In a vane vacuum pump this part carries the first rotor's rear journal and closes the first stage. Positions in mm, right/up from the shaft, seen from the front.

- Behind: the pump body's flat face, with a sealing ring 20 across round -13.5/24 and air grooves from 22/0 to 0/-26.5 and from 4.5/33 to 2/24, all to be covered. An oil pocket in this face, from -46 to -14 across and from -14 to 14 up, lies behind -25/0, so the vacuum way must not break through the plate's back.
- Ahead: the stator. The steel rotor's drum starts 12.03 from the body and needs 0.03 end play here.
- Journal: 11.96 across, 2,850 rpm, 90 N sideways. Its oil groove, 2 wide, is centred 6 from the body. It must connect to the vacuum way that meets the front face at -25/0.
- Passing through: M5 bolts at -26.5/-19.5, 16/-24, 28/9, -3/36; gas 9 across at -16/24; oil 4 across at 19.5/21; ballast air 3 across at 0/-26.5.
- Located by 5 mm dowels at -13/-22.5 and 28/-10.5.
- The casing leaves 43 at each side.
- 4,000 a year, running in oil.

The journal must run true to the dowels, and the front face is one wall of the stage. I choose grey iron, sand cast to the outline. It runs well against an oiled steel journal and can be ground flat.

The drum's position leaves 12 mm of thickness. The journal runs directly in a reamed 12 mm hole with 0.04 mm clearance. Its groove leaves 10 mm of length, so the pressure is 90/(10 × 12) = 0.75 MPa, and no separate bush is needed. The dowel holes are reamed to 5.02 mm, so that the plate slides on but can hardly shift. The bolt holes are 5.5 mm and only clear.

Oil that creeps along the journal should reach the vacuum way before it enters the stage. A 2.5 mm drilling runs from the left rim to the bearing, 6 mm from the back face, level with the journal's groove. A 3 mm hole from the front face meets it at -25/0. The drilling's outer end is tapped M3 for a plug.

The model, in CadQuery:

```python
"""Bearing plate."""

import math
import cadquery as cq

POINT = math.tan(math.radians(31))  # depth of a 118 degree drill point for each mm of radius

SLIP = 5.02
BEARING_T = 12
JOURNAL = 12
BOLTS, DOWELS = [(-26.5, -19.5), (16, -24), (28, 9), (-3, 36)], [(-13, -22.5), (28, -10.5)]
INTAKE = (-16, 24)
AIR_WAY = (0, -26.5)
GALLERY = (19.5, 21)  # pressure oil, to the second rotor's bearing and the safety valve
DEGASSER = (-25, 0)  # joins both bearings of the first rotor to the vacuum between the stages, so that only degassed oil reaches the first stage
UNIT_CORNERS, UNIT_WALL = [BOLTS[0], AIR_WAY, BOLTS[1], DOWELS[1], BOLTS[2], GALLERY, BOLTS[3], (-17, 30), (BOLTS[0][0], 16)], 5.5
UNIT_SIDE = UNIT_WALL - BOLTS[0][0]

plate = (
    cq.Workplane("XY")
    .polyline(UNIT_CORNERS)
    .close()
    .offset2D(UNIT_WALL, "arc")
    .extrude(BEARING_T)
    .faces(">Z")
    .workplane(origin=(0, 0, 0))
    .pushPoints(BOLTS)
    .hole(5.5)
    .pushPoints([GALLERY])
    .hole(4)
    .pushPoints([AIR_WAY])
    .hole(3)
    .pushPoints(DOWELS)
    .hole(SLIP)
    .pushPoints([(0, 0)])
    .hole(JOURNAL)
    .pushPoints([INTAKE])
    .hole(9)
)

# in the bearing plate's front
degasser_r, degasser_end = 3 / 2, BEARING_T / 2 - 1
degasser = (
    cq.Workplane("XZ", origin=(*DEGASSER, 0))
    .polyline([
        (0, BEARING_T),
        (degasser_r, BEARING_T),
        (degasser_r, degasser_end),
        (0, degasser_end - degasser_r * POINT),
    ])
    .close()
    .revolve(360, (0, 0), (0, 1))
)

# a drilling from the rim, through the degasser, to the bearing, tapped for a plug
rim = cq.Workplane("YZ", origin=(-UNIT_SIDE, 0, BEARING_T / 2))
drilling = rim.circle(2.5 / 2).extrude(UNIT_SIDE - 5.5)
tap = rim.circle(3 / 2).extrude(5)

result = plate.cut(degasser).cut(drilling).cut(tap)
```
